- One of a pair that stiffens the load deck of a carrier and holds up a screen column at its front; 400 a year.
- Datum: the underside of the 3 mm steel deck plate, to which the rib is welded; y = 0 midway between two cross members, y to the rear.
- The cross members' top edges, 3 mm wide, lie 37 mm below the plate at y = -137 and 137. The deck is bolted down at both.
- The column stands at y = -298. A 100 N push on its screen, with its own weight, puts 60 N m on the pair at the front cross member.
- Payload: 785 N, at worst all on one rib midway between the members.
- Free height below the plate: 55 mm ahead of the front member; 30 mm over contactors at y = 43 to 89; 23 mm over fuse holders behind y = 289.
- Shell at y = -328; a switch panel at y = 323.

Depth is cheap at the front and scarce over the electrics, so the rib changes depth along its length. It is a flat profile laser-cut from 3 mm S235, which welds to the deck plate without any fold.

From y = -324 to -100 it is 37 mm deep, rests on the front member and carries the column. There 30 N m a rib gives 30,000 / 684 = 44 MPa. It then tapers to 20 mm, which clears the contactors by 10 mm and the fuse holders by 3. At the start of this waist the column's moment has fallen to 14 N m, or 70 MPa for the rib alone.

The payload is the harder case. Midway it gives 785 x 274 / 4 = 53.8 N m, where the rib is still 21.5 mm deep. With 60 mm of the welded deck plate as a flange, that is 109 MPa. The peak is at the start of the waist, where 49.8 N m on 20 mm gives 115 MPa.

A foot 16 mm long reaches down to the rear member. Behind it the shallow rib runs on to y = 310, to stiffen the deck's tail.

The part in build123d (millimetres):

```python
"""Deck rib."""

from functools import cache
from build123d import *

skin = 1.5
plate = 3
deck_z = 280
seam_y = 100
slot_y = -140
board_t = 4
deck_under = deck_z - board_t - plate
cross_y = -slot_y - skin
rib_z = 236
rib_ends = (-324, 310)
rib_waist, rib_waist_y, rib_foot = 20, (10, 115), 8  # the rib is shallow over the electrics and the battery


def outline(points, plane=Plane.XY, r=0):
    """A closed outline, its corners rounded to r."""
    with BuildSketch(plane) as shape:
        with BuildLine():
            Polyline(*points, close=True)
        make_face()
        if r:
            fillet(shape.vertices(), r)
    return shape.sketch


@cache
def make_deck_rib():
    """Carries the column over the lidar slot, and rests on both cross members.."""
    (front, rear), depth, (start, end), foot = rib_ends, deck_under - rib_z, rib_waist_y, cross_y - plate / 2
    under = [(front, -depth), (-seam_y, -depth), (start, -rib_waist), (end, -rib_waist), (foot - rib_foot, -depth), (foot + rib_foot, -depth), (2 * foot - end, -rib_waist), (rear, -rib_waist)]
    with BuildPart() as rib:
        extrude(outline([(front, 0), *under, (rear, 0)], Plane.YZ), plate / 2, both=True)
    return rib.part


result = make_deck_rib()
```
